- Left wall, as the user faces it, of a bench instrument's housing. 2,000 a year.
- Datum: y = 0 at the motor axis, y to the back; z = 0 on the base plate.
- It closes the end of a wrapped shell of 1.2 mm steel, flush with its outside. The shell's corners are (87, 0); (87, 95), radius 3; (-102, 95), radius 12; (-194, 61.5), radius 19; (-194, 0), radius 46. Underneath, the shell is open from y = -148 to its back sheet, whose inner face is at y = 85.8.
- The joint must be closed and smooth to wipe.
- The base takes M4 screws from below, 8 mm inside the wall's outer face, at y = -112, -35 and 42.
- A motor bracket stands 17 mm inside the outer face, from y = -49 to 49.
- Load: the 4.3 kg machine may be lifted by its housing. Allow all 42 N on this wall.
- Cleaning is with water or 70% ethanol.

A flat wall with one fixing edge suits sheet: 1.2 mm DC01, laser cut, bent once, welded to the shell and lacquered. Using the shell's thickness makes the weld even. The outer edge is rounded by 1 mm where the seam is ground.

The bottom edge folds inwards into a flange 15 mm wide, which stops 2 mm short of the motor bracket. Three 5.4 mm holes take press-in M4 nuts, so the screws can be driven from below with the housing closed. They lie 7 mm from the free edge, which leaves metal to hold the nuts.

If this wall alone lifts the machine, each screw carries 42 / 3 = 14 N at 6.8 mm from the wall. Over 20 mm of flange that is 95 N mm / 4.8 mm³ = 20 MPa, far below yield.

The flange ends 0.3 mm before the shell's back sheet. At both ends the wall is cut away 1.5 mm wide and 3 mm high, so that the bend does not tear it. Left open, the front notch leads into the housing, and the back one leaves the lowest 3 mm of the joint with the shell unclosed. So both are filled with weld when the wall is welded to the shell, the front one against a copper bar held inside, as it has no metal behind it. The fillings are ground flush before lacquering, also underneath, beside the base plate. The program keeps the notches, because the sheet is cut and bent with them.

The part in CadQuery (millimetres):

```python
"""Left side."""

import math
import cadquery as cq

CLINCH = {4: (5.4, 7.9), 5: (6.4, 8.7)}  # clinch nuts: shank, body
WIDTH, SHEET = 168, 1.2
NOSE_Y, BROW_Y, BACK_Y = -194, -102, 87
BOTTOM_Z, DECK_Z, SLOPE = 11, 106, 20
BACK_R, BROW_R, NOSE_R, CHIN_R, SEAM_R = 3, 12, 19, 46, 1
NOSE_Z = DECK_Z - (BROW_Y - NOSE_Y) * math.tan(math.radians(SLOPE))
LIP_Y = NOSE_Y + CHIN_R  # the shell's front end underneath
FLANGE_W, FLANGE_Y, RELIEF = 15, (LIP_Y + 7, BACK_Y - 1.5), (1.5, 3)  # foot flange of a side
CASE_SCREW_X, CASE_SCREW_YS = 76, (-112, -35, 42)


def housing_plate():
    """The housing from the side: y, z; one sheet thick."""
    rounds = {(BACK_Y, DECK_Z): BACK_R, (BROW_Y, DECK_Z): BROW_R, (NOSE_Y, NOSE_Z): NOSE_R, (NOSE_Y, BOTTOM_Z): CHIN_R}
    plate = cq.Workplane("XY").polyline([(BACK_Y, BOTTOM_Z), *rounds]).close().extrude(SHEET)
    for corner, radius in rounds.items():
        plate = plate.edges("|Z").edges(cq.selectors.NearestToPointSelector((*corner, SHEET / 2))).fillet(radius)
    return plate


def foot_flange():
    """Sheet bent at an inside radius of one thickness."""
    bend_y, bend_z = BOTTOM_Z + 2 * SHEET, 2 * SHEET
    return (
        cq.Workplane("YZ", origin=(FLANGE_Y[0], 0, 0))
        .moveTo(BOTTOM_Z + RELIEF[1], 0)
        .lineTo(bend_y, 0)
        .tangentArcPoint((-2 * SHEET, 2 * SHEET))
        .lineTo(BOTTOM_Z, FLANGE_W)
        .lineTo(BOTTOM_Z + SHEET, FLANGE_W)
        .lineTo(BOTTOM_Z + SHEET, bend_z)
        .tangentArcPoint((SHEET, -SHEET))
        .lineTo(BOTTOM_Z + RELIEF[1], SHEET)
        .close()
        .extrude(FLANGE_Y[1] - FLANGE_Y[0])
    )


def make_left_side():
    """Lying flat, its outer face on z = 0; x runs to the back from the motor axis, and the base plate is at y = 11."""
    side = housing_plate().faces("<Z").edges("not <Y").fillet(SEAM_R)  # the seam is ground round after welding
    # the notches left beside the flange are filled with weld on the shell, and ground flush
    relief = cq.Workplane("XY", origin=(FLANGE_Y[0] - RELIEF[0], BOTTOM_Z, 0)).box(
        BACK_Y - NOSE_Y, RELIEF[1], SHEET, centered=False
    )
    screw_holes = (
        cq.Workplane("XZ", origin=(0, BOTTOM_Z, 0))
        .pushPoints([(y, WIDTH / 2 - CASE_SCREW_X) for y in CASE_SCREW_YS])
        .circle(CLINCH[4][0] / 2)
        .extrude(2 * SHEET, both=True)
    )
    return side.cut(relief).union(foot_flange()).cut(screw_holes)


result = make_left_side()
```
